- The furnace needs a left outer side that also forms the front post beside its lifting door.
- Dimensions run outward from the centre plane, back from the front and up from the bench.
- Base: edge 190.5 out, underside 26 up; fixing points 182 out, 45 and 260 back.
- Rear panel: front face 329 back; fixing points 183 out, at 100, 245 and 390 up.
- Casing wall: outer face 146 out; it steadies the panel's top at 115 back, 393 up.
- Top cover: edge 153 out, upper face 405 up, from 62 back to the rear.
- Door gear: pivots reach 152 out and pass the front post; the spring behind reaches 176 out.
- Room: 215 out at most.
- The base and casing carry the furnace, so the panel bears only itself and knocks. Cooling air rises inside.
- 1,500 a year.

Side, post and top strip are one piece of 1 mm stainless 304, laser cut and bent, so no separate pillar is needed.

The outer face lies 192.5 mm from the centre. That leaves 1 mm between the panel and the base's edge, and 15.5 mm between the panel and the door spring.

The post is 39 mm wide, with a return 26 mm deep that stiffens its free edge. The return stands 153.5 mm out: 1.5 mm clear of the passing pivots. The top strip has the same width and return, 0.5 mm from the top cover, and the two returns meet in a mitre. Behind the post the top return is cut away as far as 62 mm back, to give the brake's punch room.

An 18 mm flange lies under the base and takes two screws from below. Another at the rear has three pilot holes for the rear panel. A clinched stud in the top return ties the panel to the casing wall.

The model, in OpenSCAD:

```openscad
// Left side panel.

$fn = 96;
eps = 0.01;

WIDTH = 385;
DEPTH = 330;
HEIGHT = 405;
FOOT_H = 25;
SHEET = 1;
SIDE_X = WIDTH / 2;
POST_X = 153.5;
POST_RETURN = 26;
HEM = 18;
REAR_Y = DEPTH - SHEET;
COVER_Y = 62;
CLEAR = 4.5;  // holes for 4.2 tapping screws
PILOT = 3.2;
AXIS_Z = 285;
MUFFLE_H = 200;

SIDE_SCREWS = [for (y = [45, 260]) [182, y, FOOT_H]];
REAR_SCREWS = [for (z = [100, 245, 390]) [183, DEPTH, z]];
DECK_RISE = 8;
PANEL_STUD_Y = 115;
PANEL_STUDS = [[POST_X + SHEET, PANEL_STUD_Y, AXIS_Z + MUFFLE_H / 2 + DECK_RISE]];

bend = 2 * SHEET;
relief = 2.5;
top = HEIGHT;
bottom = FOOT_H;
deep = POST_RETURN;

function left(v) = [-v[1], v[0]];

// One face of the sheet, with radius r at its square left-hand bends.
function face(outline, r) =
    let (
        n = len(outline) - 1,
        ways = [for (i = [0 : n - 1])
            (outline[i + 1] - outline[i]) / norm(outline[i + 1] - outline[i])],
        steps = $fn / 4
    )
    [
        outline[0] + left(ways[0]) * (bend - r),
        for (i = [1 : n - 1])
            let (a = ways[i - 1], b = ways[i], centre = outline[i] + (b - a) * bend)
            for (k = [0 : steps])
                centre + r * (a * sin(90 * k / steps) - b * cos(90 * k / steps)),
        outline[n] + left(ways[n - 1]) * (bend - r)
    ];

// Section of a sheet that lies left of the outline, bent to an inner radius of SHEET.
module folded(outline) {
    outer = face(outline, bend);
    inner = face(outline, bend - SHEET);
    polygon(concat(outer, [for (i = [len(inner) - 1 : -1 : 0]) inner[i]]));
}

module holes(places, d, turn = [0, 0, 0], depth = 10) {
    for (p = places)
        translate(p) rotate(turn) cylinder(d = d, h = depth, center = true);
}

module block(xs, ys, zs) {
    translate([xs[0], ys[0], zs[0]])
        cube([xs[1] - xs[0], ys[1] - ys[0], zs[1] - zs[0]]);
}

// Cutter through the post's return, drawn in y and z.
module return_cut(points) {
    translate([POST_X - eps, 0, 0])
        rotate([90, 0, 90])
            linear_extrude(SHEET + 2 * eps)
                polygon(points);
}

module panel() {
    difference() {
        union() {
            translate([0, 0, bottom + relief])
                linear_extrude(top - bottom - 2 * relief)
                    folded([[POST_X, deep], [POST_X, 0], [SIDE_X, 0],
                            [SIDE_X, REAR_Y], [SIDE_X - HEM, REAR_Y]]);
            translate([0, REAR_Y - relief, 0])
                rotate([90, 0, 0])
                    linear_extrude(REAR_Y - 2 * relief)
                        folded([[SIDE_X - HEM, bottom], [SIDE_X, bottom], [SIDE_X, top],
                                [POST_X, top], [POST_X, top - deep]]);
            block([SIDE_X - SHEET, SIDE_X], [bend, REAR_Y - bend], [bottom + bend, top - bend]);
            // the post's face closes the corners
            block([POST_X + relief, SIDE_X - relief], [0, SHEET], [bottom, top - 0.2]);
        }
        // the two returns meet in a mitre
        return_cut([[bend, top - relief], [bend + deep, top - relief - deep],
                    [relief + deep, top - bend - deep], [relief, top - bend]]);
        // room for the brake's punch, running out below the top's return
        return_cut([[deep - 2, top - relief], [deep - 2, top - deep], [deep, top - deep],
                    [COVER_Y, top - deep - 1], [COVER_Y, top - relief]]);
        holes(SIDE_SCREWS, CLEAR);
        holes(PANEL_STUDS, 4, [0, 90, 0]);
        holes(REAR_SCREWS, PILOT, [90, 0, 0]);
    }
}

mirror([1, 0, 0]) panel();
```
